Fourteen magnets turn round the stator of our small motor. This part holds them from outside and closes their magnetic circuit. Heights are from the motor's mounting face.

The magnets are 7 mm high (7.2 to 14.2 mm), 5.5 mm wide and weigh 0.4 g each. They are bonded in with their outer faces at 15.52 mm radius. Allow a field of 1.3 T under each.

The bell's cap enters from above with a 31.15 mm spigot, 4.9 mm long, whose shoulder is at 16.6 mm. It should be a press of 0.05 mm, helped by retaining compound. Fourteen pockets in the spigot's lowest 2.5 mm take the upper ends of the magnets. The cap's rim will be turned to your outside diameter, which may go up to 38 mm.

Wires and the motor's foot lie below, so stay above 4.5 mm. Top speed is 28,900 rpm at 22.2 V, outdoors. Quantity: 1,600 a year.

The wall must carry the flux without saturating, yet every gram here spins. Mild steel S235 carries flux well up to about 1.6 T.

Half of each magnet's flux turns each way round the ring: 1.3 T x 5.5 x 7 / 2 = 25 T mm². The ring runs from 5 to 16.6 mm, longer than the magnets at both ends, and the flux spreads into that length. A 1.45 mm wall then offers 1.45 x 11.6 = 16.8 mm², or 1.5 T on average. A 1.1 mm wall would be at 2 T.

The press sets the bore at 31.1 mm, which makes the outside 34 mm. A small chamfer at the top of the bore leads the spigot in.

At full speed each magnet pushes outward with about 54 N. That goes straight into the steel, so the adhesive is not pulled.

The ring is turned, bored and parted from steel tube in one chucking, which keeps bore and outside concentric. It is painted against rust, with the bore and the top face masked: paint there would spoil the press and come between adhesive and steel. The steel left bare between and below the magnets gets a thin coat of varnish once they are bonded in.

The model, in build123d:

```python
"""Flux ring."""

from build123d import *

BELL_D, RING_Z, SEAM_Z = 34, 5, 16.6
RING_BORE = 31.1  # the wall carries the magnets' flux below the steel's knee
CHAMFER = 0.3


def turned(profile):
    """A piece revolved about z from its half section (radius, height)."""
    with BuildPart() as piece:
        with BuildSketch(Plane.XZ):
            Polygon(*profile, align=None)
        revolve(axis=Axis.Z)
    return piece.part


r, bore = BELL_D / 2, RING_BORE / 2

result = turned([(bore, RING_Z), (r - CHAMFER, RING_Z), (r, RING_Z + CHAMFER), (r, SEAM_Z - CHAMFER), (r - CHAMFER, SEAM_Z), (bore + CHAMFER, SEAM_Z), (bore, SEAM_Z - CHAMFER)])
```
